Tools on a robot's wrist plug into three sockets on top of the forearm, and this part carries them. It lies in a shallow machined pocket, 58 x 60 mm with 6.5 mm corners, on a sheet of rubber. From the pocket's centre, M4 threads lie at ±22.5 and ±23.5 mm. Openings for the sockets' rear ends are 18 mm wide at (−8, 12) and (−8, −12), and 12 mm wide at (15, 11). Two sockets have an M16 x 1.5 thread, the third M10 x 0.75; each thread is 8 mm long, and the smallest opening leaves no space for a nut. People pull on the plugs by hand. It must keep out coolant and match the painted forearm. The yearly number is 1,000.

Since no nut fits behind the smallest socket, the threads must be in the plate itself, and that sets its thickness. At 4 mm an M16 x 1.5 thread has nearly three turns and the M10 x 0.75 more than five, which is enough for hand force.

The plate is 6061 aluminium, laser cut with its four screw holes, then tapped and painted like the forearm. It measures 56 x 58 mm, so it drops into the pocket with 1 mm to spare all round, and its 5.5 mm corners follow the pocket's.

The threaded holes lie straight above the openings in the forearm, so the rear ends of the sockets hang free. Four 4.5 mm holes near the corners let M4 screws press the plate evenly on the rubber. Stiffness matters there: a thin sheet would bow between the screws and open the seal. The sockets can be screwed in on the bench, before the plate is fitted. Their threads run right through the plate, so they take thread sealant; otherwise coolant would creep in along them, past the rubber.

The model, in build123d:

```python
"""Connector plate."""

import math
from typing import NamedTuple
from build123d import *

CLEARANCE = {3: 3.4, 4: 4.5, 5: 5.5, 6: 6.6, 8: 9, 10: 11, 12: 14}  # ISO 273 medium, except M12, which has 13.5 there
DRILL_POINT = 140
LEAD_IN = 0.5
DRAFT = 1.5


class Cut(NamedTuple):
    """A row of a hole table. Each place lies at the mouth, z outward. A pocket is d by width, with round corners;
    a groove runs through its angle on a circle of diameter d; a tick or slot is d long between the centres of its ends."""
    name: str
    kind: str  # tap, drill, ream, seat (flat drill), bore, fit (H7 with a lead-in), undercut, pocket, groove, tick, slot (finished to a dowel)
    places: tuple
    d: float
    depth: float
    pitch: float = 0
    width: float = 0
    corner: float = 0
    angle: float = 0


def over(place):
    return place * Rot(180, 0, 0)


def spots(place, points):
    return tuple(place * Pos(*point) for point in points)


def corners(place, x, y):
    return spots(place, [(x, y), (-x, y), (-x, -y), (x, -y)])


TOOL_PLATE = (56, 58, 4)
TOOL_PLATE_HOLES = (22.5, 23.5)
TOOL_SOCKETS = [(-8, 12), (-8, -12)]
SMALL_SOCKET = (15, 11)
TOOL_PLATE_CUTS = [Cut("socket threads", "tap", spots(Pos(0, 0, TOOL_PLATE[2]), TOOL_SOCKETS), 16, 8, 1.5), Cut("small socket thread", "tap", (Pos(*SMALL_SOCKET, TOOL_PLATE[2]),), 10, 6, 0.75)]


def turned(profile):
    with BuildPart() as piece:
        with BuildSketch(Plane.XZ):
            Polygon(*profile, align=None)
        revolve(axis=Axis.Z)
    return piece.part


def pilot_hole(row):
    """Diameter and full depth of the drill that goes before a tap or reamer."""
    return (round(row.d - row.pitch, 2), row.depth + 2 * row.pitch) if row.kind == "tap" else (round(row.d, 1) - (0.2 if row.d <= 13 else 0.25), row.depth + 1)


def slot_outline(row):
    with BuildSketch() as slot:
        if row.kind in ("tick", "slot"):
            SlotCenterToCenter(row.d, row.width)
        else:
            SlotArc(Edge.make_three_point_arc(*(Vector(row.d / 2, 0).rotate(Axis.Z, k * row.angle / 2) for k in (-1, 0, 1))), row.width)
    return slot.sketch


def hole_shape(row):
    if row.kind in ("groove", "tick", "slot"):
        return drafted(over(Location()), slot_outline(row), row.depth, 0)
    if row.kind == "pocket":
        return block(over(Location()), row.d, row.width, row.corner, row.depth, 0)
    r, point = row.d / 2, 1 / math.tan(math.radians(DRILL_POINT / 2))
    if row.kind in ("tap", "ream"):
        d, depth = pilot_hole(row)
        floor = [(0, -depth - point * d / 2), (d / 2, -depth), (d / 2, -row.depth)]
    else:
        floor = [(0, -row.depth - (point * r if row.kind == "drill" else 0))]
    mouth = [(r, -LEAD_IN), (r + LEAD_IN, 0)] if row.kind == "fit" else [(r, 0)]
    return turned([*floor, (r, -row.depth), *mouth, (0, 0)])


def holes(table):
    """What a hole table takes out of a piece."""
    return [place * shape for row in table for shape in [hole_shape(row)] for place in row.places]


def drafted(place, sketch, height, draft=DRAFT):
    with BuildPart() as prism:
        with BuildSketch(Plane(place)):
            add(sketch)
        extrude(amount=height, taper=draft)
    return prism.part


def block(place, length, width, corner, height, draft=DRAFT):
    """A rounded block that stands on a place and narrows by the draft."""
    with BuildPart() as piece:
        with BuildSketch():
            RectangleRounded(length, width, corner)
        extrude(amount=height, taper=draft)
    return place * piece.part


with BuildPart() as plate:
    with BuildSketch():
        RectangleRounded(*TOOL_PLATE[:2], 5.5)
        with Locations(*corners(Location(), *TOOL_PLATE_HOLES)):
            Circle(CLEARANCE[4] / 2, mode=Mode.SUBTRACT)
    extrude(amount=TOOL_PLATE[2])
    add(holes(TOOL_PLATE_CUTS), mode=Mode.SUBTRACT)

result = plate.part
```
